All electrical parts of a pool robot sit in one dry box at its centre, 2 m under water at most. This is the lower part of that box. Datum: pool floor under the robot's centre; x along the shafts, z up, mm.

- Two shafts in line at y 0, z 101 leave at the ends. Each has a 10 x 22 x 6 ball bearing from x ±134 outward, then a 10 x 22 x 6 seal.
- Their inner ends run in 12 mm bushes at x 65 and x 107.
- A clutch disc of 36 mm diameter lies between, its outboard face at x 91.3, with 3 mm teeth. After sliding 6 mm outboard it must be locked against turning.
- Its solenoid stands on z 90, with screws at x 32, y -30 and x 76, y -16.
- The cover closes it at z 160 and carries motors and board.
- It stands on the tub at z 63.4, on screws at x ±100, y ±21.
- Room: x ±160, y ±54.

One moulding holds shafts, clutch and seal faces in line. Glass-filled polypropylene is stiff, takes up almost no water and resists chlorine. Walls are 2.4 mm.

The shaft seats set the accuracy. A slide at each end cores them, then they are bored to 21.95 mm, a light press for bearing and seal. The right slide's pin passes through both inner walls, so the bush holes lie in line.

A 3 mm rib under the shaft starts at x 97.8. The disc's teeth clear it by 3.5 mm in drive and straddle it after the 6 mm stroke. Locking thus needs no extra part.

At the top a flange carries an O-ring groove 5.2 mm wide and 3 mm deep for a 4 mm cord. The cover lands on the flange, so the squeeze stays at 25 % however hard the screws are driven. Eighteen screws lie outside the ring, 38.5 mm apart along the sides, where no thread can leak inward.

CAD program (CadQuery, mm):

```python
"""Motor case. The cover lands on the flange, so the groove's depth sets the gasket's squeeze."""

from math import radians, tan
import cadquery as cq

WALL = 2.4
THIN = 2.0
DRAFT = 0.7
UP = (0, 0, 1)
DOWN = (0, 0, -1)
RIGHT = (1, 0, 0)
SMALL = (2.9, 9.5, 2.3, 3.3, 6.4)
LARGE = (4.2, 13, 3.4, 4.6, 8.4)
THREAD, LENGTH, PILOT, CLEAR, BOSS = range(5)
CABLE_X = 77
TUNNEL_Z = 61
BLOCK_FOOT = (100, 21)
MODULE = 2
PINION_TEETH = 18
BRUSH_TEETH, BRUSH_IDLER_TEETH = 14, 20  # gears from the shaft down to the robot's brush; they set the shaft's height
BRUSH_Z = 29
BRUSH_IDLER_Z = BRUSH_Z + MODULE * (BRUSH_TEETH + BRUSH_IDLER_TEETH) / 2
SHAFT_Z = BRUSH_IDLER_Z + MODULE * (BRUSH_IDLER_TEETH + PINION_TEETH) / 2
CLUTCH_X = 85
CLUTCH_STROKE = 6
CLUTCH_GAP = 0.3
DOG_TOOTH_H = 3
DOG_T = 3
DOG_HUB_D = 14
DOG_X = CLUTCH_X + DOG_TOOTH_H + CLUTCH_GAP + DOG_T / 2
BULKHEAD_XS, BULKHEAD_T, SHAFT_BUSH = (65, 107), 3.4, (12, 5, 18, 1)  # ISO 3547 flanged bush: outside, length, flange, its thickness
SOLENOID_X = 54
SOLENOID_Y = -23
SOLENOID_SIZE = (36, 20, 22)
SOLENOID_HOLE = (22, 7)
CASE_X, CASE_Y, CASE_R, CASE_Z, COVER_Z, CASE_FLANGE, FLANGE_T = 134, 38, 12, 77, 160, 13.5, 3
GASKET_OUT = 1.8
GROOVE_W = 5.2
GROOVE_H = 3
CASE_SCREW_OUT, CASE_SCREW_XS, CASE_SCREW_Y = 8.5, [k * CABLE_X / 2 for k in range(-3, 4)], 22
CASE_SCREWS = [(x, side * (CASE_Y + CASE_SCREW_OUT)) for x in CASE_SCREW_XS for side in (-1, 1)]
CASE_SCREWS += [(end * (CASE_X + CASE_SCREW_OUT), side * CASE_SCREW_Y) for end in (-1, 1) for side in (-1, 1)]
BEARING_D = 22
SEAT_D, SEAT_L = 21.95, 12.8


def slope(angle):
    return tan(radians(angle))


def peg(at, way, d, length, taper=DRAFT):
    """A round boss or hole that starts at diameter d and narrows by its draft."""
    if taper:
        return cq.Solid.makeCone(d / 2, d / 2 - length * slope(taper), length, cq.Vector(*at), cq.Vector(*way))
    return cq.Solid.makeCylinder(d / 2, length, cq.Vector(*at), cq.Vector(*way))


def rib(x, y, size_x, size_y, top, taper=0.5):
    """A wall that stands on the case's floor and has its nominal size at the top."""
    height = top - CASE_Z
    grow = 2 * height * slope(taper)
    return (
        cq.Workplane("XY", origin=(x, y, CASE_Z))
        .rect(size_x + grow, size_y + grow)
        .extrude(height, taper=taper)
    )


def case_plan(grow):
    return (
        cq.Workplane("XY", origin=(0, 0, COVER_Z))
        .rect(2 * (CASE_X - CASE_R), 2 * (CASE_Y - CASE_R))
        .offset2D(CASE_R + grow)
    )


def case_form(inset):
    return (
        case_plan(-inset)
        .extrude(CASE_Z + inset - COVER_Z, taper=0.6)
        .faces("<Z")
        .edges()
        .fillet(5 - inset)
    )


def gasket_groove():
    inside = case_plan(GASKET_OUT - GROOVE_W / 2).extrude(-GROOVE_H)
    return case_plan(GASKET_OUT + GROOVE_W / 2).extrude(-GROOVE_H).cut(inside)


SOLENOID_Z = SHAFT_Z - SOLENOID_SIZE[2] / 2
SOLENOID_SCREWS = [(SOLENOID_X + way * SOLENOID_HOLE[0], SOLENOID_Y + way * SOLENOID_HOLE[1]) for way in (-1, 1)]
LOCK_X = DOG_X + DOG_T / 2 + CLUTCH_STROKE + 0.5

mouth, top = CASE_X + SEAT_L, SHAFT_Z + SHAFT_BUSH[2] / 2 + 0.5

case_screws = cq.Workplane("XY").pushPoints(CASE_SCREWS)
block_screws = cq.Workplane("XY").rarray(2 * BLOCK_FOOT[0], 2 * BLOCK_FOOT[1], 2, 2)
solenoid_screws = cq.Workplane("XY").pushPoints(SOLENOID_SCREWS)

# a wall for each shaft's inner bush, the rib that locks the dog, and the solenoid's bosses
first = SOLENOID_Y + SOLENOID_SIZE[1] / 2 + 2.5
fittings = (
    rib(BULKHEAD_XS[0], (first + CASE_Y) / 2, BULKHEAD_T, CASE_Y - first, top)
    .union(rib(BULKHEAD_XS[1], 0, BULKHEAD_T, 2 * CASE_Y, top))
    .union(rib((LOCK_X + BULKHEAD_XS[1]) / 2, 0, BULKHEAD_XS[1] - LOCK_X, 3, SHAFT_Z - DOG_HUB_D / 2 - 1))
    .union(solenoid_screws.eachpoint(peg((0, 0, SOLENOID_Z), DOWN, SMALL[BOSS], SOLENOID_Z - CASE_Z, -DRAFT)))
    .intersect(case_form(WALL / 2))
    .cut(peg((BULKHEAD_XS[0] - BULKHEAD_T, 0, SHAFT_Z), RIGHT, SHAFT_BUSH[0], CASE_X - BULKHEAD_XS[0], 0))
    .cut(solenoid_screws.eachpoint(peg((0, 0, SOLENOID_Z), DOWN, SMALL[PILOT], SMALL[LENGTH], 0.5)))
)

case = (
    case_form(0)
    .union(case_plan(CASE_FLANGE).extrude(-FLANGE_T))
    .union(case_plan(GASKET_OUT + GROOVE_W / 2 + THIN).extrude(-GROOVE_H - WALL))
    .union(case_screws.eachpoint(peg((0, 0, COVER_Z - 1), DOWN, LARGE[BOSS] - 0.4, LARGE[LENGTH] - 1)))
    .union(block_screws.eachpoint(peg((0, 0, TUNNEL_Z + WALL), UP, LARGE[BOSS], CASE_Z - TUNNEL_Z, -DRAFT)))
)
for side in (-1, 1):
    case = case.union(peg((side * (CASE_X - 2), 0, SHAFT_Z), (side, 0, 0), BEARING_D + 6.4, mouth - CASE_X + 2))

case = case.cut(case_form(WALL)).cut(gasket_groove()).union(fittings)

for side in (-1, 1):
    case = (
        case.cut(peg((side * (CASE_X - WALL - 3), 0, SHAFT_Z), (side, 0, 0), BEARING_D - 4.5, 10, 0))
        .cut(peg((side * CASE_X, 0, SHAFT_Z), (side, 0, 0), SEAT_D, 20, 0))
        .cut(peg((side * mouth, 0, SHAFT_Z), (-side, 0, 0), BEARING_D + 1.2, 0.8, 45))
    )

case = case.cut(
    case_screws.eachpoint(peg((0, 0, COVER_Z), DOWN, LARGE[PILOT], LARGE[LENGTH] - FLANGE_T + 1, 0.5))
).cut(
    block_screws.eachpoint(peg((0, 0, TUNNEL_Z + WALL), UP, LARGE[PILOT], CASE_Z - TUNNEL_Z - WALL, 0.5))
)

result = case
```
